On a drone's arm, a speed controller lies on a saddle and the motor must stand above it. Design what carries the motor and covers the controller. Datum: rotor axis at the saddle's top face, x outward, in mm.

- The saddle's top reaches from x = −92 to 54 and is 70 wide. M4 screws come up through it at x = −60 and 30, y = ±29.
- The controller is 48 wide and 18 high, from x = −87 to −3. Its 26 wide plug reaches x = 13.
- The motor has a 32 mm spigot, 2 deep, and four M4 threads on a 42 mm circle at 45° to x. Its shaft screw hangs 4.4 below its base. Its leads come down through a 14 mm hole at x = 38.

The rotor pulls up with 260 N and twists with 10.4 N m. Dust and rain are normal. Yearly quantity: 1,800.

Thrust and torque go from the motor's four screws to the saddle's four, through a roof and walls. A casting would still need both faces machined. I mill the housing from 6061-T6 flat bar in two clampings: pocket first, then the top. It is anodised.

The height is 26 mm: 18 for the controller, 4 of air above it and a 4 mm roof. The outline follows the saddle, so no ledge collects water.

The motor's screws come from below through the roof. At a 21 mm radius the torque loads each with 10.4 / 0.021 / 4 = 124 N. A 32 mm hole centres the motor and leaves room for its shaft screw.

The walls are 2.5 mm at their thinnest. They thicken around the four saddle screws, which get M4 threads 10 mm deep. A 14 mm hole in line with the motor's passes the leads.

CAD program (FreeCAD, mm):

```python
"""Pod housing. Carries the motor on its roof and covers the speed controller.

The origin lies on the rotor axis, 27 mm below the saddle's top face.
"""

import math
import FreeCAD as App
import Part
from FreeCAD import Vector


def sin(degrees):
    return math.sin(math.radians(degrees))


def cos(degrees):
    return math.cos(math.radians(degrees))


def tan(degrees):
    return math.tan(math.radians(degrees))


TAP_DRILL = {3: 2.5, 4: 3.3, 5: 4.2, 6: 5.0, 8: 6.8}
CLEAR = {3: 3.4, 4: 4.5, 5: 5.5, 6: 6.6, 8: 9.0}
TAP_RUNOUT = 3  # drilled beyond a blind thread
POD_X, POD_W, POD_NOSE_R, POD_TAIL_R, POD_WALL = (-92, 54), 70, 20, 6, 2.5
POD_Z = 27
ROOF_Z = 49
POD_TOP = 53
POD_SCREWS = [(x, y) for x in (-60, 30) for y in (-29, 29)]
ESC_W = 48
PHASE_AT = (38, 0)
PHASE_HOLE_D = 14
MOTOR_PCD, MOTOR_PILOT_D, MOTOR_THREAD = 42, 32, 10
DOWN = Vector(0, 0, -1)
FLIP = App.Rotation(Vector(1, 0, 0), 180)


def outline(corners):
    """A flat face through corners (x, y, radius)."""
    spots, ends = [Vector(x, y, 0) for x, y, _ in corners], []
    for k, (_, _, radius) in enumerate(corners):
        here = spots[k]
        back = (spots[k - 1] - here).normalize()
        on = (spots[(k + 1) % len(spots)] - here).normalize()
        half = math.degrees(back.getAngle(on)) / 2
        middle = (back + on).normalize() * (radius * (1 / sin(half) - 1))
        reach = radius / tan(half)
        ends.append((here + back * reach, here + middle, here + on * reach))
    edges = []
    for end, following in zip(ends, ends[1:] + ends[:1]):
        edges.append(Part.Arc(*end).toShape())
        edges.append(Part.LineSegment(end[-1], following[0]).toShape())
    return Part.Face(Part.Wire(edges))


def both_sides(half):
    """An outline from its half on the +y side."""
    return half + [(x, -y, radius) for x, y, radius in reversed(half)]


def blind_thread(size, depth):
    """The room of a blind tapped hole, down from z = 0."""
    core, floor = TAP_DRILL[size] / 2, -depth - TAP_RUNOUT
    thread = Part.makeCylinder(size / 2, depth, Vector(0, 0, 0), DOWN)
    drill = Part.makeCylinder(core, TAP_RUNOUT, Vector(0, 0, -depth), DOWN)
    tip = Part.makeCone(core, 0, core / tan(70), Vector(0, 0, floor), DOWN)
    return thread.multiFuse([drill, tip])


MOTOR_SCREWS = [(MOTOR_PCD / 2 * cos(a), MOTOR_PCD / 2 * sin(a)) for a in (45, 135, 225, 315)]
POD_PLAN = both_sides([(POD_X[1], POD_W / 2, POD_NOSE_R), (POD_X[0], POD_W / 2, POD_TAIL_R)])


def pod_pocket():
    wide, narrow = POD_W / 2 - POD_WALL, ESC_W / 2 + 0.5
    rear, front = sorted({x for x, _ in POD_SCREWS})
    return both_sides([
        (POD_X[1] - 4, narrow, 10),
        (front - 6, narrow, 3),
        (front - 6, wide, 4.5),
        (rear + 6, wide, 4.5),
        (rear + 6, narrow, 3),
        (rear - 6, narrow, 3),
        (rear - 6, wide, 4.5),
        (POD_X[0] + POD_WALL, wide, 4.5),
    ])


base = Vector(0, 0, POD_Z)
housing = outline(POD_PLAN).translated(base).extrude(Vector(0, 0, POD_TOP - POD_Z))
housing = housing.cut(outline(pod_pocket()).translated(base).extrude(Vector(0, 0, ROOF_Z - POD_Z)))

holes = [Part.makeCylinder(MOTOR_PILOT_D / 2, 2 * POD_TOP)]
for x, y in MOTOR_SCREWS:
    holes.append(Part.makeCylinder(CLEAR[4] / 2, 2 * POD_TOP, Vector(x, y, 0)))
holes.append(Part.makeCylinder(PHASE_HOLE_D / 2, 2 * POD_TOP, Vector(*PHASE_AT, 0)))
for x, y in POD_SCREWS:
    place = App.Placement(Vector(x, y, POD_Z), FLIP)
    holes.append(blind_thread(4, MOTOR_THREAD).transformed(place.toMatrix()))
housing = housing.cut(holes)

result = housing.removeSplitter()
Part.show(result)
```
